Needed: the rotating drum of a downward-facing outrunner, which also holds two blades. Seen from above it turns anticlockwise. z runs down from the motor's mounting face.

- Magnet ring, 70 outside, 63 inside: z 9 to 29, bonded.
- Shaft, 10 mm: spacer face at z 33, underside of its 15 mm head at z 43.
- Fixed pod skirt, 74 outside, ends at z 20.
- Blade roots, 30 x 9 with 3 mm corners, middle at z 45.5, inner ends 9.7 from the axis. The upper trailing corner has a bevel 8 wide and 1.6 deep.
- Blade bushes at radius 24: flange 13 across, z 50 to 53.5; shank 10 across, to z 39.5, end chamfer 0.3. An M5 x 20 screw runs through each.
- Cover, 1.5 thick, vented: two M3 x 6 screws, 12.5 from the axis, square to the blades.

Each blade pulls 1.83 kN at 7,000 rpm. Peak torque 2.7 N m. Rain; 100 a year.

One piece serves as bell and hub, so no screws have to carry the torque between them. It is turned from 6061, with magnet seat and shaft seat in one chucking so that they run true. Pockets, slots and threads are then milled.

The drum is 74 mm across and starts at z 24, 4 mm below the fixed skirt. The magnet ring stops on a shoulder at z 29.

A bar 35 mm wide holds the blades. The pockets beside it go right through, which saves weight and lets air and water out of the motor.

Each slot is 0.3 mm larger than the root and copies its bevel, so a blade of the other hand will not enter. The outer jaw is 3.2 mm thick and the inner one 8 mm. The bush bears in both. The inner jaw takes about 1 kN on 10 x 1.2 mm, some 85 MPa, well under the yield of 6061-T6. Below the bush 6.5 mm remain for the M5 thread.

CAD program (FreeCAD, mm):

```python
"""Lower bell CCW."""

import math

import FreeCAD as App
import Part
from FreeCAD import Vector

PITCH = {2: 0.4, 3: 0.5, 4: 0.7, 5: 0.8, 6: 1, 8: 1.25}  # ISO metric coarse
POD_D = 74
RING_D = 70
RING_H = 20
RING_Z = 9
SHAFT_D = 10
BELL_FLOOR = 33
SHAFT_SEAT = 43
SHAFT_RECESS_D = 16
DRUM_BOTTOM, DRUM_TOP = 24, 53.5  # the lower blades leave the lowest drum, since at the arm's height they would strike it
LOWER_CAP_SCREWS = [(0, 12.5), (0, -12.5)]
HUB_BAR = 17.5
HUB_POCKET_R = 29.5
LOWER_CAP_THREAD = 6
TANG_W = 30
TANG_T = 9
TANG_R = 3
TANG_KEY = (8, 1.6)  # a bevel on the upper trailing corner, so that a blade enters only a hub of its own hand, and only upright
SLOT_PLAY, SLOT_FLOOR, BLADE_DEPTH, BLADE_BOLT_R = 0.15, 9.1, 8, 24  # the floor clears the stub of the blade's gate; the blade's middle lies BLADE_DEPTH under its drum's face
BLADE_BUSH_D = 10
BLADE_BUSH_HEAD = 13
BLADE_BUSH_SPIGOT = 1.5


def outline(points):
    """A closed face through (point, corner radius)."""
    edges = []
    ends = []
    for k, (p, radius) in enumerate(points):
        u = (points[k - 1][0] - p).normalize()
        v = (points[(k + 1) % len(points)][0] - p).normalize()
        half = u.getAngle(v) / 2
        inward = (u + v).normalize()
        setback = radius / math.tan(half)
        middle = p + inward * (radius / math.sin(half) - radius)
        ends.append((p + u * setback, middle, p + v * setback))
    for k, (start, middle, end) in enumerate(ends):
        edges.append(Part.Arc(start, middle, end).toShape())
        edges.append(Part.LineSegment(end, ends[(k + 1) % len(ends)][0]).toShape())
    return Part.Face(Part.Wire(edges))


def chamfered(points):
    """The corners of a turned section: (r, z), or (r, z, chamfer)."""
    out = []
    for k, p in enumerate(points):
        if len(p) == 2:
            out.append(p)
            continue
        for q in (points[k - 1], points[(k + 1) % len(points)]):
            share = p[2] / math.hypot(q[0] - p[0], q[1] - p[1])
            out.append((p[0] + (q[0] - p[0]) * share, p[1] + (q[1] - p[1]) * share))
    return out


def section(points):
    corners = [Vector(r, 0, z) for r, z in chamfered(points)]
    return Part.Face(Part.makePolygon(corners + corners[:1]))


def on(z, points):
    return [Vector(x, y, z) for x, y in points]


def both(points):
    return [(side * x, y) for x, y in points for side in (1, -1)]


def bore(places, d, depth):
    return [Part.makeCylinder(d / 2, depth, place - Vector(0, 0, depth)) for place in places]


def tap(places, d, depth):
    """A blind thread, drilled three pitches deeper."""
    return bore(places, d, depth) + bore(places, d - PITCH[d], depth + 3 * PITCH[d])


SHAFT_BORE = SHAFT_D + 0.02
RING_SEAT = [(SHAFT_BORE / 2, SHAFT_SEAT, 0.5), (SHAFT_BORE / 2, BELL_FLOOR), (33, BELL_FLOOR), (33, RING_Z + RING_H), (RING_D / 2 + 0.025, RING_Z + RING_H)]
LOWER_BELL_SECTION = [*RING_SEAT, (RING_D / 2 + 0.025, DRUM_BOTTOM, 0.4), (POD_D / 2, DRUM_BOTTOM, 0.5), (POD_D / 2, DRUM_TOP, 0.3), (SHAFT_RECESS_D / 2, DRUM_TOP, 0.3), (SHAFT_RECESS_D / 2, SHAFT_SEAT)]
BUSH_END = -TANG_T / 2 - BLADE_DEPTH - BLADE_BUSH_SPIGOT
BLADE_BOLTS = both([(BLADE_BOLT_R, 0)])


def hub_pockets(z):
    """The two pockets beside the bar that carries the blades."""
    radius = 3.5
    cy = HUB_BAR + radius
    cx = math.sqrt((HUB_POCKET_R - radius) ** 2 - cy ** 2)
    centre = Vector(cx, cy, 0)
    outward = Vector(cx, cy, 0).normalize()
    a = Vector(cx, HUB_BAR, 0)
    m = centre + (outward + Vector(0, -1, 0)).normalize() * radius
    b = outward * HUB_POCKET_R
    a2, m2, b2 = [Vector(-p.x, p.y, 0) for p in (a, m, b)]
    pocket = Part.Face(Part.Wire([
        Part.LineSegment(a2, a).toShape(),
        Part.Arc(a, m, b).toShape(),
        Part.Arc(b, Vector(0, HUB_POCKET_R, 0), b2).toShape(),
        Part.Arc(b2, m2, a2).toShape(),
    ]))
    pocket.translate(Vector(0, 0, z))
    return [pocket, pocket.rotated(Vector(0, 0, 0), Vector(0, 0, 1), 180)]


def tang(origin, trailing=-1, upper=1, grow=0):
    """The section of a blade's root; trailing and upper are the signs of its keyed corner."""
    y, z, (wide, deep) = TANG_W / 2 + grow, TANG_T / 2 + grow, TANG_KEY
    corners = [(-y, -z, TANG_R + grow), (y, -z, TANG_R + grow), (y, z - deep, TANG_R + grow), (y - wide, z, 2 * TANG_R), (-y, z, TANG_R + grow)]
    return outline([(origin + Vector(0, trailing * a, upper * b), radius) for a, b, radius in corners])


def blade_slot(z, side, hand, upper):
    """The slot of a blade that lies on the inner jaw with its middle at z. hand is 1 for an anticlockwise rotor; upper is -1 in the lower bell, which hangs upside down."""
    return tang(Vector(side * SLOT_FLOOR, 0, z + SLOT_PLAY), -side * hand * upper, upper, SLOT_PLAY)


def blade_seats(top, bottom, hand, upper):
    """Two slots, each crossed by the seat of a bush and the thread of its screw."""
    slots = [blade_slot(top - BLADE_DEPTH, side, hand, upper).extrude(Vector(side * POD_D / 2, 0, 0)) for side in (1, -1)]
    return (
        slots
        + bore(on(top, BLADE_BOLTS), BLADE_BUSH_HEAD, BLADE_DEPTH)
        + bore(on(top, BLADE_BOLTS), BLADE_BUSH_D, -BUSH_END)
        + bore(on(top, BLADE_BOLTS), 5, top - bottom)
    )


hand = 1

bell = section(LOWER_BELL_SECTION).revolve(Vector(0, 0, 0), Vector(0, 0, 1), 360)
cuts = [pocket.extrude(Vector(0, 0, DRUM_TOP - BELL_FLOOR)) for pocket in hub_pockets(BELL_FLOOR)]
cuts += blade_seats(DRUM_TOP, BELL_FLOOR, hand, -1)
cuts += tap(on(DRUM_TOP, LOWER_CAP_SCREWS), 3, LOWER_CAP_THREAD)
for tool in cuts:
    bell = bell.cut(tool)

result = bell.removeSplitter()
Part.show(result)
```
